This pin links a vehicle's lift screw to its axle. It sits in two steel lugs, 15 mm thick, whose inner faces lie 38.5 mm either side of the vehicle's middle and whose bores are reamed in line to 25 mm. Between them a piston of 60.7 mm diameter pulls on it with 55 kN and turns about 4 degrees on it at each lift. Slots in a steel tube round the piston strike the pin when the suspension bottoms, at 91 kN. An axle holder, a strip of 60 x 20 x 5 mm centred 18 mm above the pin's axis on the right lug's outer face, must keep it from moving or turning. 180 a year.

Half the pull acts between the middle of a lug and the piston's edge, a lever of about 16 mm. That bends the pin with 0.43 kN·m, or about 280 MPa, and with about 470 MPa when the suspension bottoms. So it is 42CrMo4, and the shank is induction-hardened 3 mm deep to 52 HRC against the piston's rubbing and the slots' blows.

The pin is turned plain to 24.94 mm and slides into the reamed bores. It has no shoulder or thread that could raise the stress between the lugs.

At 126 mm it spans the 107 mm across the lugs, with 6 mm over on the left and 13 mm on the right. There a slot 6 mm wide, with its floor 7.9 mm from the axis, takes the edge of the 5 mm holder. One flat stops both sliding and turning. Both ends are chamfered 1 mm for fitting.

CAD program (FreeCAD, mm):

```python
"""Lift pin, along z: z = 0 is the right lug's outer face, z points outward to the right, and y up to the axle holder."""

import FreeCAD as App
import Part
from FreeCAD import Vector

PIN_D, PIN_PLAY, PIN_END, PIN_SLOT = 25, 0.06, 13, 6  # bore, play in it, length beyond the right lug, width of the slot
HOLDER = (60, 20, 5)
HOLDER_AT = 18
PIN_FLAT = HOLDER_AT - HOLDER[1] / 2 - 0.1
BEAM_LUG_X, LUG_T = 38.5, 15

length = 2 * (BEAM_LUG_X + LUG_T) + 6

r = (PIN_D - PIN_PLAY) / 2
pin = Part.makeCylinder(r, length + PIN_END, Vector(0, 0, -length))
pin = pin.makeChamfer(1, [e for e in pin.Edges if isinstance(e.Curve, Part.Circle)])

slot = Part.makeBox(2 * PIN_D, PIN_D, PIN_SLOT, Vector(-PIN_D, PIN_FLAT, (HOLDER[2] - PIN_SLOT) / 2))
slot = slot.makeFillet(0.5, [e for e in slot.Edges if e.BoundBox.XLength > PIN_D])

result = pin.cut(slot)
Part.show(result)
```
